- Holds a video aerial at the side of a quadcopter's body and fills the gap between two arm roots. 200 a year.
- Datum: the middle between the four rotors, on top of the lower clamp plate; Y outward, Z up.
- The upper clamp plate's faces are at z = 7.1 and 9.1. Both plates end at y = 31 for x within ±10. An M3 screw passes through both at (0, 26).
- The arm roots are 19.5 mm wide, on lines from the datum at 39.7° to either side of the Y axis. They slide in from outside and need a side guide.
- The aerial is 200 mm long and 13 g. Its SMA jack has a 6.35 mm thread and an 8 mm hexagon, and sits at (0, 41.5, 8.6), leaning 26° outward.
- The jack's coax comes from inboard, below the lower plate, whose underside is at z = -2.

The job combines a wedge and a slanted seat, which sintering in PA12 gives as one piece with no tooling.

The wedge is 7 mm high for the 7.1 mm gap. Sintering strays by up to about 0.3 mm, so a wedge can come out of the printer 7.3 mm high, 0.2 mm too much to slide in. The drawing therefore calls for the top face of every high one to be filed until the wedge measures 7.0 mm. Its flanks run parallel to the arm roots at about 0.3 mm, so they guide an arm without gripping it. One M3 screw through a 3.4 mm hole holds it between the plates.

Outside the plates a 16 mm wide boss rises to the seat, which is cut off square to the 26° lean. Under it a 3 mm wall is clamped between the jack's hexagon and its nut. The hexagon sits in a pocket 8.6 mm across flats, so the jack can't turn when the aerial is screwed on. The boss reaches 3 mm below the plate's top, and a 7 mm notch there opens the pocket inward for the coax.

The model, in build123d:

```python
"""Aerial holder. A wedge between the two clamp plates, whose flanks guide the arms, and a slanted seat for the SMA jack; the lower clamp plate's top on z = 0."""

import math
from build123d import *

PLATE_T, THIN_T, ARM_T, SKID_T = 3, 2, 7, 4
ARM_PLAY = 0.1
SKID_Z = 4
SKID_PAD_T = 1
PACK_PAD_T = 2
BAY_H = 25
PACK_H = 46
PACK_Z = SKID_Z + SKID_T + SKID_PAD_T
BOTTOM_Z = PACK_Z + PACK_H + PACK_PAD_T
BAY_Z = BOTTOM_Z + PLATE_T
MIDDLE_Z = BAY_Z + BAY_H
ARM_Z = MIDDLE_Z + THIN_T
TOP_Z = ARM_Z + ARM_T + ARM_PLAY
TOP_FACE = TOP_Z + THIN_T
HOLDER_BOLT_Y = 26
WAIST_Y = 31
PRINT_GAP = 0.3
AERIAL_AT = (41.5, TOP_FACE - 0.5)
AERIAL_LEAN = 26
SMA_D = 6.35
SMA_HEX = 8
SMA_WALL = 3
COAX_NOTCH = (7, 4)


def outline(corners, plane=Plane.XY):
    """A face through corners (x, y, radius)."""
    points, ends = [Vector(x, y) for x, y, _ in corners], []
    with BuildLine() as line:
        for before, corner, after, (_, _, radius) in zip(points[-1:] + points, points, points[1:] + points[:1], corners):
            back, ahead = (before - corner).normalized(), (after - corner).normalized()
            setback = radius / math.tan(math.radians(back.get_angle(ahead)) / 2)
            ends.append((corner + back * setback, corner + ahead * setback))
            if radius:
                TangentArc(*ends[-1], tangent=-back)
        for (_, start), (end, _) in zip(ends, ends[1:] + ends[:1]):
            Line(start, end)
    face = Face(Wire(line.edges()))
    return plane * (face if face.normal_at().Z > 0 else -face)


def both_ends(corners):
    return corners + [(-x, y, r) for x, y, r in reversed(corners)]


AERIAL_SEAT = Pos(0, *AERIAL_AT) * Rot(-AERIAL_LEAN, 0, 0)

seat = Pos(0, 0, -ARM_Z) * AERIAL_SEAT
with BuildPart() as holder:
    with BuildSketch(Plane.XY.offset(-PLATE_T)), Locations((0, WAIST_Y + PRINT_GAP)):
        Rectangle(16, 10, align=(Align.CENTER, Align.MIN))
        with Locations((0, 10)):
            Circle(8)
    extrude(amount=PLATE_T + TOP_FACE - ARM_Z + 1.5)
    split(bisect_by=Plane(seat), keep=Keep.BOTTOM)
    extrude(outline(both_ends([(2.6, 19, 1), (14, 32.6, 2), (8, 38, 0)])), amount=ARM_T)  # on the drawing: file the top face of a high wedge until it measures 7.0 mm
    with Locations((0, HOLDER_BOLT_Y)):
        Hole(1.7)
    with BuildSketch(Plane(seat).offset(-SMA_WALL)):
        RegularPolygon(SMA_HEX / 2 + PRINT_GAP, 6, major_radius=False)  # keeps the jack from turning
    extrude(amount=-15, mode=Mode.SUBTRACT)
    with Locations((0, WAIST_Y + PRINT_GAP)):
        Box(*COAX_NOTCH, PLATE_T, align=(Align.CENTER, Align.MIN, Align.MAX), mode=Mode.SUBTRACT)  # opens the jack's pocket inward, for the coax
    with Locations(seat):
        Hole(SMA_D / 2 + PRINT_GAP, SMA_WALL + 1)

result = holder.part
```
